Design the member that closes the rear of a drone's frame and carries the aft rotor arm. Datum: its centre; y left, z up.

- It fits between two corner castings with faces at y ±166.
- Plates lie on its top and bottom, at z ±35. Each end needs M4 threads at y 129 and 151 and a 5 mm pin hole at y 140, top and bottom, mirrored.
- The arm's bracket bolts to the rear face with four M5 screws at y ±33, z ±25. Their heads are on the front face.
- Two hose clips hang below on M4 threads at y 30 and 113.
- The front member shares the drilling set-up. It needs M4 threads on top at y ±66 and ±106, and below at y ±30 and −113.
- Front to back: at most 30 mm.
- Load: 183 N upward, 589 mm behind the rear face.
- Outdoors, with fertiliser dust. 20,000 a year.

About the middle of this member, 13 mm in front of its rear face, the arm's twist is 183 × 0.602 = 110 N m, half to each end. An open channel would be soft in twist, so I choose a closed box, 26 × 70 mm and 332 mm long.

The side walls are 2 mm. With 1,584 mm² enclosed, 55 N m gives about 8.7 MPa of shear in them, away from the holes. Top and bottom are 4 mm because they hold the M4 threads.

Bolting straight through the box would squeeze its thin sides together. I open the four front-face holes to 8.2 mm, so that 8 mm spacer sleeves pass through and bear on the inside of the rear wall. The rear holes stay at 5.5 mm.

The section is constant, so extruded 6063-T6 needs only sawing, drilling and tapping, then black anodising, because fertiliser dust pits bare aluminium. I mirror the thread pattern about the middle. A few threads stay empty here, but one set-up makes the threads of both members.

CAD program (CadQuery, mm):

```python
"""Rear crossmember."""

import cadquery as cq

BOTH = (1, -1)
CLEAR_M5 = 5.5
THREAD_M4 = 4
FRAME_H = 70
BEAM_Y = 183
BEAM_W = 34
BEAM_IN = BEAM_Y - BEAM_W / 2
CROSS_W = 26
WEB_T, FLANGE_T = 2, 4
CROSS_ENDS = (151, 129)
FRAME_PIN_D = 5
CROSS_PIN_Y = 140
BRACKET_BOLTS = [(y * 33, z * 25) for y in BOTH for z in BOTH]
SPACER_SLEEVE = 8
HOSE_TEE_EAR = 13
HOSE_TEE_Y = -100
HANGER_SCREW_Y = (66, 106)
METER_SCREW_Y = 30

TOP_TAPS = [(0, side * y) for y in (*CROSS_ENDS, *HANGER_SCREW_Y) for side in BOTH]
BOTTOM_TAPS = [(0, side * y) for y in (*CROSS_ENDS, METER_SCREW_Y, HOSE_TEE_Y - HOSE_TEE_EAR) for side in BOTH]
PINS = [(0, side * CROSS_PIN_Y) for side in BOTH]

top = cq.Workplane("XY", origin=(0, 0, FRAME_H / 2))
bottom = cq.Workplane("XY", origin=(0, 0, -FRAME_H / 2))
front = cq.Workplane("YZ", origin=(CROSS_W / 2, 0, 0))

bore = (
    cq.Workplane("XY")
    .box(CROSS_W - 2 * WEB_T, 2 * BEAM_IN, FRAME_H - 2 * FLANGE_T)
    .edges("|Y")
    .fillet(2)
)

member = (
    cq.Workplane("XY")
    .box(CROSS_W, 2 * BEAM_IN, FRAME_H)
    .edges("|Y")
    .fillet(3)
    .cut(bore)
)

# flange threads and pin holes
member = (
    member
    .copyWorkplane(top)
    .pushPoints(TOP_TAPS)
    .circle(THREAD_M4 / 2)
    .cutBlind(-(FLANGE_T + 1))
    .copyWorkplane(top)
    .pushPoints(PINS)
    .circle(FRAME_PIN_D / 2)
    .cutBlind(-(FLANGE_T + 2))
    .copyWorkplane(bottom)
    .pushPoints(BOTTOM_TAPS)
    .circle(THREAD_M4 / 2)
    .cutBlind(FLANGE_T + 1)
    .copyWorkplane(bottom)
    .pushPoints(PINS)
    .circle(FRAME_PIN_D / 2)
    .cutBlind(FLANGE_T + 2)
)

# bracket bolts, with seats for their spacer sleeves in the front web
member = (
    member
    .copyWorkplane(front)
    .pushPoints(BRACKET_BOLTS)
    .circle(CLEAR_M5 / 2)
    .cutBlind(-(CROSS_W + 1))
    .copyWorkplane(front)
    .pushPoints(BRACKET_BOLTS)
    .circle((SPACER_SLEEVE + 0.2) / 2)
    .cutBlind(-(WEB_T + 1))
)

result = member
```
